Ten return springs in a clutch need something to push against, and this part is it. It sits on a 45.01 mm journal, between a shaft shoulder of 54.25 mm diameter and the inner ring of a 45 x 75 x 16 sealed bearing. Shoulder and bearing are 8 mm apart. The bearing's inner ring is 52.6 mm across at its face; the seal and outer ring beyond it must not be touched, as they turn separately after a trip.

The springs bear through 4.3 mm pin heads on a 61.5 mm circle, on the shoulder side, with 335 N in all. Round the part is a 69 mm bore that also turns separately. Expect grease, some dust and up to 80 °C. Yearly need: 600.

Two diameters settle this part: it must be wide under the springs and narrow at the bearing. A stepped ring does both, turned from C45 hollow bar and blackened.

The wide end is 67 mm across. The pin heads reach out to 65.8 mm, so they land fully on the flat inside the 0.5 mm chamfer, and 1 mm stays free to the 69 mm bore. This disc is 5 mm thick.

The other 3 mm is a 51 mm neck. It touches the bearing's inner ring inside its 52.6 mm edge and holds the disc 3 mm away from the seal and outer ring.

The bore is 45.1 mm, so the plate slides over the journal by hand. The two end faces have to be parallel, since the bearing squares itself against them.

The model, in FreeCAD:

```python
"""Backing plate."""

import FreeCAD as App
import Part
from FreeCAD import Vector

EDGE = 0.5
BACKING_L, BACKING_D, BACKING_T, BACKING_NECK, BACKING_BORE = 8, 67, 5, 51, 45.1

# The outside and the bore as (radius, height) points, with their chamfers cut.
outside = [
    (BACKING_D / 2 - EDGE, 0),
    (BACKING_D / 2, EDGE),
    (BACKING_D / 2, BACKING_T - EDGE),
    (BACKING_D / 2 - EDGE, BACKING_T),
    (BACKING_NECK / 2, BACKING_T),
    (BACKING_NECK / 2, BACKING_L - EDGE),
    (BACKING_NECK / 2 - EDGE, BACKING_L),
]
bore = [
    (BACKING_BORE / 2 + EDGE, 0),
    (BACKING_BORE / 2, EDGE),
    (BACKING_BORE / 2, BACKING_L - EDGE),
    (BACKING_BORE / 2 + EDGE, BACKING_L),
]

points = [Vector(r, 0, z) for r, z in outside + bore[::-1]]
profile = Part.Face(Part.makePolygon(points + points[:1]))

result = profile.revolve(Vector(0, 0, 0), Vector(0, 0, 1), 360)
Part.show(result)
```
